A powered lever lifts the wearer's upper arm through a cuff. This part is the cuff's rigid body, open on the side toward the wearer's trunk. The same part is worn on both arms; 200 a year.

Measure from the arm's centre line, x toward the lever.

- Room for the arm and a 4 mm foam liner: 95 mm across.
- A pivot hub fits through the wall on the x axis. Its barrel is 20 mm in diameter. Its flange, 36 mm across and 2 thick, lies inside the wall with its outer face at x = 48. Four M3 screws on a 28 mm circle enter from inside.
- The lever sweeps past at x = 59.7; only the hub may come near it.
- A 38 mm strap, 1.5 mm thick, closes the open side and folds back on itself at both ends.
- The arm's push is usually about 70 N and at worst 214 N, in any direction square to x.
- It touches clothing: no sharp corners.

The push acts at the arm's centre and is held at the pivot, so bending grows toward the hub. The wall follows it. The outer arc's centre is shifted 4 mm toward the lever, which takes the wall from 4.5 mm at the legs to 8.5 mm at the crown. With 214 N about 52 mm away, the section through the hub's hole sees some 18 MPa, within what sintered PA12 carries.

The thick crown has a second use: the M3 inserts need holes 5.5 mm deep behind the flange, and at least 1.1 mm of wall remains outside them. A round recess gives the flange a flat seat in the curved wall.

The shell is 74 mm long. Each leg has a slot 4.5 x 40 mm for the strap, and its end corners are rounded to 7 mm. The edges of both rims, of the leg ends and of the slots' mouths have a 1 mm radius: left square, they would be too sharp against clothing and would chafe the strap where it folds through the slots. Powder printing makes the varying wall, recess and slots in one piece without supports. The shape is symmetrical, so it fits either arm.

The part in CadQuery (millimetres):

```python
"""Cuff shell. Its wall thickens toward the pivot, as the bending does."""

import cadquery as cq

CUFF_R, CUFF_T, CUFF_H, CUFF_LEG, CUFF_CROWN, CUFF_OUT = 52, 4.5, 74, 9, 4, 59.5
CUFF_NUT, CUFF_PCD = (20, 13.5, 36, 2), 28  # hub's diameter, its depth behind the lever, flange's diameter and thickness
CUFF_STRAP_W = 38
CUFF_SLOT = 4.5
CUFF_EDGE = 1  # radius of all edges that touch clothing or strap

CUFF_FLOOR = CUFF_NUT[3] - CUFF_NUT[1]

# a cutter: both slots, joined to the open space inside and outside the legs (0.02 clear of them), so that it flares at each mouth
slots = (
    cq.Workplane("XY")
    .box(CUFF_SLOT, 2 * CUFF_OUT, CUFF_STRAP_W + 2)  # 38 mm webbing
    .edges("|Y")
    .fillet(0.8)
    .translate((CUFF_SLOT / 2, 0, 0))
    .union(cq.Workplane("XY").circle(CUFF_R - CUFF_T - 0.02).extrude(CUFF_H / 2, both=True))
    .union(
        cq.Workplane("XY")
        .pushPoints([(0, side * (CUFF_R + 0.02 + CUFF_LEG / 2)) for side in (-1, 1)])
        .box(2 * CUFF_LEG, CUFF_LEG, CUFF_H)
    )
    .edges("|Z")
    .filter(lambda e: e.Length() < CUFF_STRAP_W + 1)
    .fillet(CUFF_EDGE)  # runs on round each mouth
)

inner = CUFF_R - CUFF_T
shell = (
    cq.Workplane("XY")
    .moveTo(-CUFF_LEG, -CUFF_R)
    .lineTo(CUFF_CROWN, -CUFF_R)
    .threePointArc((CUFF_CROWN + CUFF_R, 0), (CUFF_CROWN, CUFF_R))
    .lineTo(-CUFF_LEG, CUFF_R)
    .lineTo(-CUFF_LEG, inner)
    .lineTo(0, inner)
    .threePointArc((inner, 0), (0, -inner))
    .lineTo(-CUFF_LEG, -inner)
    .close()
    .extrude(CUFF_H / 2, both=True)
    .faces("<X")
    .edges("|Y")
    .fillet(7)
    .edges("%CIRCLE")
    .fillet(CUFF_EDGE)  # runs on along both rims and the leg ends
)

pivot = cq.Workplane("YZ", origin=(CUFF_OUT, 0, 0))
floor = cq.Workplane("YZ", origin=(CUFF_OUT + CUFF_FLOOR, 0, 0))
shell = (
    shell
    .cut(pivot.circle((CUFF_NUT[0] + 0.2) / 2).extrude(-CUFF_NUT[1]))
    .cut(floor.circle((CUFF_NUT[2] + 0.4) / 2).extrude(-CUFF_NUT[1]))
    .cut(floor.polarArray(CUFF_PCD / 2, 45, 360, 4).circle(4 / 2).extrude(5.5))  # M3 heat-set inserts
    .cut(slots)
)

result = shell
```
